In a robot's elbow, one side of a fork carries the reducer and the other a thin ball bearing. Your part connects that bearing's inner ring to the fork.

Take the cheek's outer face as zero and measure inward. The cheek is 6 mm thick, with a Ø105 bore and six M4 threads on Ø115, from 50° in steps of 60°. A Ø126 recess surrounds the face. The inner ring, 101.6 mm in bore, lies between 9 and 15.35 mm. The two sides of the fork may be 0.15 mm out of line. The reducer alone must fix the endwise position.

The motor and its cable guides, up to Ø94, go in and out through your part. One guide has its feet 5 mm outside the face and needs three M4 threads there on Ø115, at 20°, 140° and 260°. The bearing carries about 1 kN. Ours is a run of 300 a year, and the part must come out without hammering.

A flanged sleeve does the job, turned from 6061-T6 tube so that little is cut away. On the ring's seat, 1 kN makes only 1,000 / (101.6 × 6.35) = 1.6 MPa.

The bore is Ø96.6: the Ø94 guides pass, and 2.5 mm of wall remains under the bearing. The ring must slide endwise on its seat, so that it does not fight the reducer's bearing. The shoulder stops at 8.5 mm, 0.5 mm short of the ring, for the same reason.

The seat is Ø101.54, 0.06 mm smaller than the ring. In 35 K of warming the aluminium gains 101.6 × 0.0000115 × 35 = 0.04 mm on the steel ring, so 0.02 mm remains when warm. With only 0.03 mm to start from, the ring would slide while the joint is cool, but the warm seat would grip it by 0.01 mm.

The pilot is Ø104.6 in the Ø105 bore. That lets the sleeve shift 0.2 mm off centre, so it centres on the bearing and is then screwed down; the cheeks' 0.15 mm error does no harm.

The flange is Ø125 × 5, which puts the guide's feet at their height. Six Ø4.5 holes take the screws. The guide's three M4 threads go right through, so with the guide off, screws in them jack the sleeve out.

The model, in build123d:

```python
"""J3 bearing sleeve."""

import math
from collections import namedtuple
from build123d import *

J2_LIMITS = (-10, 220)
J3_LIMITS = (-110, 150)
LEAD = 0.5  # lead-in chamfer
RECESS = 3  # a reducer's output stands this deep in its link
PITCH = {3: 0.5, 4: 0.7, 5: 0.8, 6: 1, 8: 1.25, 10: 1}
CLEAR = {3: 3.4, 4: 4.5, 5: 5.5, 6: 6.6}
Unit = namedtuple("Unit", "od flange pcd count screw body depth out_z out_d out_pcd dowel bore shaft in_d in_pcd in_screw in_z")
UNIT_32 = Unit(147, 11, 132, 12, 5, 115, 32.5, 25, 97, 72, 4, 36, 44, 54, 45, 4, 39.5)
UNIT_25 = Unit(115, 9, 102, 12, 4, 90, 27.5, 21, 76, 57, 4, 29, 35, 42, 35.5, 3, 33.5)
Motor = namedtuple("Motor", "square corners flange pilot pilot_h pcd screw count shaft shaft_l key key_h stator brake encoder")
MOTOR_750 = Motor(80, 104, 8, 70, 3, 90, 6, 4, 19, 35, 6, 2.5, 74, 32, 22)
MOTOR_400 = Motor(60, 82, 7, 50, 3, 70, 5, 4, 14, 30, 5, 2, 66, 35, 22)
INNER_HALF = 50
Oldham = namedtuple("Oldham", "d thick tenon corner")  # a coupling's cross, the width of its dogs, and the radius in its slots
Loop = namedtuple("Loop", "way fixed_tie moving_tie window trough arc sockets first roof drum_d")  # a joint's cable guides; the sleeve takes nothing from here
SHOULDER_LOOP, ELBOW_LOOP = Loop(1, 60, 0, (333, 62), 104, 184, 270, 0, 118, 103), Loop(-1, 145, 135, (196, 54), 14, 218, 240, 2, 105.5, 78)
Joint = namedtuple("Joint", "unit motor face mouth cap_d rim disc_d cap_h cap_screws wall plate_d plate_z spigot bearing sleeve_d sleeve_pcd quill_d oldham loop limits")
SHOULDER = Joint(UNIT_32, MOTOR_750, 114, 148, 158, 4, 139, 11, (40, 140), 37, 116, 21, 50, (127, 139.7, 6.35), 131, 139, 32, Oldham(33, 8, 8, 3.2), SHOULDER_LOOP, J2_LIMITS)
ELBOW = Joint(UNIT_25, MOTOR_400, 101, 126, 140, 5, 120, 11, (-50, 50), 39, 92, 25, 40, (101.6, 114.3, 6.35), 105, 115, 25, Oldham(26, 6, 6, 2.2), ELBOW_LOOP, J3_LIMITS)
SLEEVE_WALL = 2.5
SLEEVE_FLANGE = 5
SLEEVE_PLAY, RING_PLAY = 0.4, 0.06  # off a sleeve's pilot, which its bearing centres, and off its seat, on which the inner ring floats, even when the aluminium has gained 0.04 on it in 35 K
SLEEVE_SCREW = 4
SLEEVE_SCREW_AT = 50
JACK_AT = 20
Holes = namedtuple("Holes", "face at d depth kind mouth", defaults=(0,))  # kind: drill, tap or ream, with " blind" where they end in the metal, or sink; mouth: a countersink's diameter


def polar(r, angle):
    return r * math.cos(math.radians(angle)), r * math.sin(math.radians(angle))


def ring(count, pcd, start=0):
    return [polar(pcd / 2, start + 360 * k / count) for k in range(count)]


def outline(points, plane=Plane.XZ):
    """A closed sketch through corners (u, v); a third number rounds that corner, or chamfers it if negative."""
    with BuildSketch(plane) as shape:
        Polygon(*[p[:2] for p in points], align=None)
        for u, v, size in (p for p in points if len(p) > 2):
            corner = shape.vertices().sort_by_distance((u, v, 0))[0]
            fillet(corner, size) if size > 0 else chamfer(corner, -size)
    return shape.sketch


def turned(points):
    """The solid that a profile of (radius, z) gives about z."""
    with BuildPart() as solid:
        revolve(outline(points), Axis.Z)
    return solid.part


def pilot_drill(holes):
    """Diameter and full depth of the drill that starts these holes."""
    if holes.kind.startswith("tap"):
        return holes.d - PITCH[holes.d], holes.depth + 3 * PITCH[holes.d]
    return (holes.d - (0.2 if holes.d < 13 else 0.5), holes.depth + 1) if holes.kind.startswith("ream") else (holes.d, holes.depth)


def drill(*patterns):
    tools = []
    for holes in patterns:
        mouth = [(holes.mouth / 2, 0), (holes.d / 2, (holes.d - holes.mouth) / 2)] if holes.mouth else [(holes.d / 2, 0)]
        shape = [(0, 0), *mouth, (holes.d / 2, -holes.depth)]
        if holes.kind.endswith("blind"):
            d, deep = pilot_drill(holes)
            shape += [(d / 2, -holes.depth), (d / 2, -deep)] * (d < holes.d) + [(0, -deep - 0.3 * d)]
        else:
            shape += [(0, -holes.depth)]
        tool = turned(shape)
        tools += [holes.face * Pos(*at) * tool for at in holes.at]
    add(tools, mode=Mode.SUBTRACT)


def web_top(joint):
    """Height of the face that a shoulder or elbow reducer's flange bears on."""
    return INNER_HALF - RECESS + joint.unit.out_z - joint.unit.flange


def sleeve_screws(joint):
    return ring(6, joint.sleeve_pcd, SLEEVE_SCREW_AT)


Sleeve = namedtuple("Sleeve", "flange_d pilot_d pilot_l seat_d length holes jacks screw")
J2_SLEEVE, J3_SLEEVE = (Sleeve(j.mouth - 1, j.sleeve_d, web_top(j) - INNER_HALF - 0.5, j.bearing[0], web_top(j) - INNER_HALF + j.bearing[2],
                               sleeve_screws(j), ring(3, j.sleeve_pcd, JACK_AT), SLEEVE_SCREW) for j in (SHOULDER, ELBOW))


def sleeve_bore(size):
    return size.seat_d - 2 * SLEEVE_WALL


def sleeve_profile(size):
    """A bearing sleeve: its flange seats on z = 0, and the inner ring floats endwise on the lower end, so that it does not fight the crossed rollers."""
    hole, pilot, seat = sleeve_bore(size) / 2, (size.pilot_d - SLEEVE_PLAY) / 2, (size.seat_d - RING_PLAY) / 2
    return [(hole, SLEEVE_FLANGE, 2), (size.flange_d / 2, SLEEVE_FLANGE, -LEAD), (size.flange_d / 2, 0, -0.3), (pilot, 0), (pilot, -size.pilot_l, -LEAD), (seat, -size.pilot_l),
            (seat, -size.length, -LEAD), (hole, -size.length, 1)]


def sleeve_holes(size):
    """Its screws' holes, and the threads that jack it out; at shoulder and elbow these also hold a cable guide."""
    face = Plane.XY.offset(SLEEVE_FLANGE)
    return Holes(face, size.holes, CLEAR[size.screw], SLEEVE_FLANGE, "drill"), Holes(face, size.jacks, size.screw, SLEEVE_FLANGE, "tap")


size = J3_SLEEVE

with BuildPart() as bush:
    revolve(outline(sleeve_profile(size)), Axis.Z)
    drill(*sleeve_holes(size))

result = bush.part
```
